- Carries a lamp's shade and is the axle on which it rolls.
- Datum: the flat outer face on the shade's back; distances out from it or in.
- Shade wall: two steel sheets, 1.3 mm together, with a 6.3 mm square hole. The bulb leaves 13 mm of room inward.
- Knuckle: a split plastic barrel, 14 mm across, its end face 2.5 mm out. It grips a 6 mm shaft and is open to 19 mm out.
- The barrel has a groove centred 9 mm out, 3.1 mm wide, 6 mm in radius, with a stop in it. The stem must carry something that runs there, keeps it from pulling out and ends the roll.
- Loads: a 0.4 kg shade, its centre 31.5 mm inward; 2.5 N m of twist at the stop.
- It must not work loose or turn in the shade.
- 100,000 a year.

Shaft, collar and tail lie on one axis, so the stem is cold-headed from C10C wire, its thread rolled, and zinc plated. Little metal is wasted at this volume.

The collar is 16 mm across, to spread the shade's moment over thin sheet, and 2.5 mm thick to fill the space up to the barrel. The shaft runs 15 mm beyond it and ends 1.5 mm short of the bore's end.

Behind the collar a 6 mm square neck keys the stem in the hole. It is 1 mm long, less than the 1.3 mm of sheet, so the nut clamps the sheets and not the neck. The M6 tail reaches 11.5 mm in. That takes a 1.5 mm conical spring washer, which follows settling, and a lock nut 7 mm high.

A 2.5 mm cross hole, 6.5 mm from the collar's face, takes a spring pin that runs in the groove. At that hole 2.5 N m gives a nominal 90 MPa or so, which is low for this steel.

The part in OpenSCAD (millimetres):

```openscad
// Stem. It stands on the flat of the shade's back at z = 0, its square neck and threaded tail below.

$fn = 96;

STEM_D = 6;
STEM_L = 15;
STEM_COLLAR = [16, 2.5];
STEM_TAIL = 11.5;
STEM_BLANK = 5.35;  // its tail is M6, rolled on this blank
STEM_SQUARE = [6, 1];
STOP_D = 2.5;
STOP_AT = 6.5;

r = STEM_D / 2;
collar = STEM_COLLAR[0];
high = STEM_COLLAR[1];
square = STEM_SQUARE[0];
neck = STEM_SQUARE[1];
eps = 0.01;

// Points of an outer corner at [x, y], rounded from its side to its top
function rounded(x, y, fillet) =
    [for (a = [0 : 7.5 : 90]) [x - fillet + fillet * cos(a), y - fillet + fillet * sin(a)]];

module turned() {
    rotate_extrude()
        polygon(concat(
            [[0, -STEM_TAIL], [r - 0.6, -STEM_TAIL], [r, 0.6 - STEM_TAIL], [r, -neck - 1],
             [STEM_BLANK / 2, -neck - 1], [STEM_BLANK / 2, 0], [collar / 2, 0]],
            rounded(collar / 2, high, 0.4),
            [[r, high]],
            rounded(r, high + STEM_L, 0.5),
            [[0, high + STEM_L]]
        ));
}

module stem() {
    difference() {
        union() {
            turned();
            translate([-square / 2, -square / 2, -neck])
                cube([square, square, neck + eps]);
        }
        translate([0, 0, high + STOP_AT])
            rotate([90, 0, 0])
                cylinder(d = STOP_D, h = 2 * STEM_D, center = true);
    }
}

stem();
```
